Rain must stay out of a drone's battery bay. Please design the seal between the deck hatch, a thin printed lid with four screws, and its ledge.

Take x aft from the aircraft's nose and y from its middle. The ledge's outer wall runs from x 160 to 335 and 44 mm to each side, with 14 mm corners. The opening inside it runs from x 177 to 322 and 38 mm to each side, with 4 mm corners. With the hatch screwed down, the gap between the flat faces is 2 mm. It is set by four round stops of 6 mm on the hatch, at x 170 and 328, 16 mm to each side. The hatch is hollow underneath: only a flat rim 2.2 mm wide round its edge, 0.5 mm inside the ledge's wall, and a boss of 9.4 mm round each stop press on the seal. The seal stays on the hatch when that is lifted for a battery change. 60 are needed a year.

Four screws on a thin printed hatch can't press hard, so the seal has to be soft: foam, 3 mm thick, squeezed by a third into the 2 mm gap. Its cells must be closed, since open ones would soak up the rain and pass it on. The hatch's stops carry the screws' force, and the foam can't be crushed further.

It is one closed frame cut from flat sheet, with no joint for water to find. The outside is 174 × 87 mm, 0.5 mm clear of the ledge's wall. The inside is 146 × 77 mm, 0.5 mm back from the opening, so the foam doesn't hang into the battery's way. This leaves 5 mm along the sides, 16 mm in front and 12 mm behind. Only the outer 2.2 mm of that, under the hatch's rim, is squeezed; it runs unbroken all round and is what keeps the rain out.

Four holes of 6.6 mm let the 6 mm stops through. The narrowest foam beside them is 2.2 mm, at the rear. The hatch's bosses squeeze a ring 1.4 mm wide round each hole, against water that creeps down the screws. The frame is bonded to the hatch, at its rim and bosses, and lifts off with it.

The part in build123d (millimetres):

```python
"""Hatch gasket."""

from build123d import *

HATCH_X = (160, 335)
HATCH_HALF = 44
HATCH_OPENING = (177, 322, 38)
GASKET_T = 3
HATCH_SCREWS = [(x, y) for x in (170, 328) for y in (-16, 16)]
SUB = Mode.SUBTRACT

front, back, half = HATCH_OPENING
with BuildPart() as gasket:
    with BuildSketch():
        with Locations((sum(HATCH_X) / 2, 0)):
            RectangleRounded(HATCH_X[1] - HATCH_X[0] - 1, 2 * HATCH_HALF - 1, 13.5)
        with Locations(((front + back) / 2, 0)):
            RectangleRounded(back - front + 1, 2 * half + 1, 4.5, mode=SUB)
        with Locations(*HATCH_SCREWS):
            Circle(3.3, mode=SUB)
    extrude(amount=GASKET_T)

result = gasket.part
```
